- Job: holds the chassis plate of a 36 kg bench instrument above its base tray, at one corner.
- Datum: top of the tray, on the axis of the corner's foot.
- Below: a tray 1.52 mm thick with a 6.6 mm hole. The foot's M6 stud comes up through it and stands 10.5 mm above the datum. The foot itself is rubber and 12 mm high, under the tray.
- Above: the underside of the chassis plate, 73.54 mm up, with a 6.6 mm hole on the same axis. An M6 screw reaches 12 mm below that face.
- Room: the chassis plate's edge is 10 mm from the axis.
- Loads: up to 180 N down, if the machine rocks on two corners; 53 N sideways when it is pushed along the bench.
- Indoors, with solvent vapour. 800 a year.

The pillar is a spacer that also has to be the nut for the foot below and the screw above. I turn it from 19 mm round 6061 bar and anodise it; a round part needs no orientation in assembly.

The length is the gap itself, 73.54 mm. Each end has an M6 thread 15 mm deep, which takes the 10.5 mm stud and the 12 mm screw without either bottoming.

The diameter comes from the sideways push. The thin tray and the rubber foot hardly keep the lower end from tilting, so I count on the chassis plate alone: 53 N × (73.5 + 1.5 + 12) = 4,610 N mm acts at the upper face. Tipping about the rim, that pulls the screw with 4,610 / 9.2 = 501 N, far below an M6 screw's preload. At 19 mm the pillar still stays 0.5 mm inside the chassis plate's edge. The downward load is under 1 MPa. Both rims have a 0.3 mm chamfer.

The model, in CadQuery:

```python
"""Pillar."""

import cadquery as cq

STOUT = 1.52
SLAB = 7.94
PITCH = {3: 0.5, 4: 0.7, 5: 0.8, 6: 1.0}  # ISO coarse threads
LEAD_IN = 0.3
FOOT_H = 12
CHASSIS = 95  # top of the chassis plate
PILLAR_D = 19


def tapped(body, face, m, depth):
    """Blind threads, drilled three pitches deeper."""
    body = body.faces(face).workplane().hole(m, depth)
    return body.faces(face).workplane().hole(m - PITCH[m], depth + 3 * PITCH[m])


d = PILLAR_D
length = CHASSIS - SLAB - FOOT_H - STOUT
m = 6
depth = 15

piece = cq.Workplane("XY").circle(d / 2).extrude(length)
piece = piece.edges("%CIRCLE").chamfer(LEAD_IN)
piece = tapped(piece, ">Z", m, depth)
piece = tapped(piece, "<Z", m, depth)

result = piece
```
